- Hides the screws and the bearing on the outside of a robot's foot plate. The same cover has to fit both sides of the foot.
- Datum: the wrist axis and the plate's flat outer face.
- To be hidden: on one side eight 6.5 mm screw recesses on a 44 mm circle, on the other a 37 mm bearing bore; on both, an 11 mm recess 98 mm from the axis, on the centreline. Nothing stands above the face.
- The plate is 37 mm in radius round the axis, 44 mm wide at 56 mm out, then flares to 140 mm at 100 mm. It ends at 126 mm.
- Two windows in the flare start 33 mm from the centreline, end 101 mm from the axis, have corners rounded to 3.2 mm and must stay open.
- Service staff must be able to lift the cover off.
- Scuffs from parcels and floors, indoors. 120 a year.

A keyhole outline covers everything in one piece: a disc of 33 mm radius over the wrist, and a tail that widens to 62 mm and ends 117 mm out. The tail stays 3.9 mm inside the windows and 9 mm short of the plate's end. Since the outline is symmetric about the centreline, one shape fits both sides.

Screws would need holes in the plate and would show, so the cover is stuck on with an adhesive that peels. The underside is hollowed by about 2 mm inside a 6 mm rim. Round the wrist this rim lies between 27 and 33 mm radius, outside the screw recesses, which end at 25.3 mm. The adhesive therefore never lands on a screw.

It is printed in resin, 4 mm thick overall, with a 1.5 mm chamfer so that parcels slide over the edge.

The cover is too stiff to peel by hand, and between its rim and the plate there is only the 0.05 mm glue line, which lets no tool in. The underside therefore has a notch for a small screwdriver in the middle of the tail's end, 10 mm wide, 1.2 mm high and 3 mm deep; that leaves 3 mm of the rim glued behind it.

The model, in build123d:

```python
"""Foot cover. The keyhole plate over the wrist screws.
The origin is on the wrist axis, midway between the foot's two plates: the plate's outer face lies at z = 51, and x runs toward the plate's end."""

from build123d import *

BOND = 0.05  # glue line
FORK = 43
CHEEK_T = 8
CHEEK_OUT = FORK + CHEEK_T


def level(z):
    return Plane.XY.offset(z)


def along(half):
    """The whole of an outline whose half at positive y is given."""
    return [*half, *[(x, -y) for x, y in reversed(half)]]


def outline(corners, grow=0, radius=0):
    with BuildSketch() as sketch:
        Polygon(*corners, align=None)
        if grow:
            offset(amount=grow, kind=Kind.INTERSECTION)
        if radius:
            fillet(sketch.vertices(), radius)
    return sketch.sketch


def prism(plane, shape, depth, mode=Mode.ADD):
    """Extrudes a sketch from a plane into the piece that is being built."""
    extrude(plane * shape, amount=depth, dir=plane.z_dir, mode=mode)


with BuildSketch() as keyhole:
    Circle(33)
    add(outline(along([(20, 13), (108, 31), (117, 25)])))
with BuildPart() as cover:
    prism(level(CHEEK_OUT + BOND), keyhole.sketch, 4)
    chamfer(cover.faces().sort_by(Axis.Z)[-1].edges(), 1.5)
    prism(level(CHEEK_OUT), offset(keyhole.sketch, -6, mode=Mode.PRIVATE), 2, Mode.SUBTRACT)
    prism(level(CHEEK_OUT), outline(along([(114, 5), (120, 5)])), BOND + 1.2, Mode.SUBTRACT)  # notch for a screwdriver, to lift the cover off

result = cover.part
```
